A NEMA 23 stepper has to be mounted on the end of a linear module's profile, in line with the ball screw, and be changed without alignment. Taking the screw axis as datum, the profile is 40 mm wide and reaches from 47 to 23 mm below it, with M4 threads at ±10, 37 below, and 3.02 mm reamed holes at ±16.5, 36.5 below. The motor is 56.4 mm square and weighs 0.69 kg. It has a 38.1 mm pilot, 1.6 mm long, and four M4 screws on a 47.14 mm square that reach 8.1 mm beyond its flange. Its 20 mm coupling is already on the shaft when the motor goes in. Torque is 1.26 N m, and the screw's thrust is taken elsewhere. Make 900 a year.

Alignment comes from two features: a 38.1 mm pilot seat for the motor, and two 3 mm dowels for the profile. The seat is milled from the motor's side, and the dowel holes are reamed from the same centre after the plate is turned over and faced.

The plate is 6061-T6, 58 x 76 x 10 mm, which covers the motor's face with 0.8 mm to spare each side. Ten millimetres lets the motor screws engage 8.1 mm without coming out at the back. The seat is 2.5 mm deep, so the 1.6 mm pilot never bottoms.

A 22 mm hole passes the coupling with 1 mm all round, so motor and coupling come out together. The two screws into the profile sit in counterbores 37 mm below the axis. The motor ends 28.2 mm below it, so their heads stay in reach with the motor in place.

CAD program (CadQuery, mm):

```python
"""Motor plate. z = 0 lies against the profile. The other face is a NEMA 23 mount."""

import cadquery as cq

M4_D, M4_CLEAR, M4_CBORE = 4, 4.5, 8
LEAD_IN, SMALL_LEAD_IN = 0.5, 0.3  # chamfers at the mouths of the pilot seat, and of the dowel holes
DOWEL_D, DOWEL_L, DOWEL_CORE, DOWEL_CHIP_ROOM = 3, 8, 2.8, 1
DOWEL_PRESS_D = DOWEL_D - 0.01
PLATE_DOWEL_X = 16.5
PLATE_DOWEL_Y = 10.5
FLOOR = 14
PORT_X = 10
PORT_Y = 10
GUIDE_H = 13
CARRIAGE_H = 40
AXIS = FLOOR + GUIDE_H + CARRIAGE_H / 2  # screw centre above the profile's underside
PLATE_T, PLATE_R, PLATE_CBORE = 10, 2, 4.5
MOTOR_PLATE_W = 58
MOTOR_PLATE_H = 76
COUPLING_PASS_D = 22
MOTOR_HOLES = 47.14
PILOT_SEAT_D = 38.1
PILOT_SEAT = 2.5

PORTS = [(-PORT_X, PORT_Y - AXIS), (PORT_X, PORT_Y - AXIS)]
PLATE_DOWELS = [(s * PLATE_DOWEL_X, PLATE_DOWEL_Y - AXIS) for s in (-1, 1)]


def plate_blank(width, height):
    """An upright plate that stands level with the profile's underside; the origin is on the screw."""
    return (
        cq.Workplane("XY")
        .box(width, height, PLATE_T, centered=(True, False, False))
        .translate((0, -AXIS, 0))
        .edges("|Z and >Y")
        .fillet(PLATE_R)
    )


def dowel_holes(body, points):
    """Blind reamed holes in the z = 0 face, each of which grips half a dowel."""
    return (
        body.copyWorkplane(cq.Workplane("XY"))
        .pushPoints(points)
        .circle(DOWEL_CORE / 2)
        .cutBlind(DOWEL_L / 2 + DOWEL_CHIP_ROOM)
        .copyWorkplane(cq.Workplane("XY"))
        .pushPoints(points)
        .circle(DOWEL_PRESS_D / 2)
        .cutBlind(DOWEL_L / 2)
        .faces("<Z")
        .edges(cq.selectors.RadiusNthSelector(0))
        .chamfer(SMALL_LEAD_IN)
    )


plate = dowel_holes(plate_blank(MOTOR_PLATE_W, MOTOR_PLATE_H), PLATE_DOWELS)

# pilot seat
plate = (
    plate.faces(">Z")
    .workplane(origin=(0, 0, 0))
    .circle(PILOT_SEAT_D / 2)
    .cutBlind(-PILOT_SEAT)
    .faces(">Z")
    .edges(cq.selectors.RadiusNthSelector(-1))
    .chamfer(LEAD_IN)
)

# coupling passage, motor screws and ports
top = cq.Workplane("XY", origin=(0, 0, PLATE_T))
result = (
    plate.copyWorkplane(top)
    .pushPoints([(0, 0)])
    .hole(COUPLING_PASS_D)
    .copyWorkplane(top)
    .rarray(MOTOR_HOLES, MOTOR_HOLES, 2, 2)
    .hole(M4_D)
    .copyWorkplane(top)
    .pushPoints(PORTS)
    .cboreHole(M4_CLEAR, M4_CBORE, PLATE_CBORE)
)
```
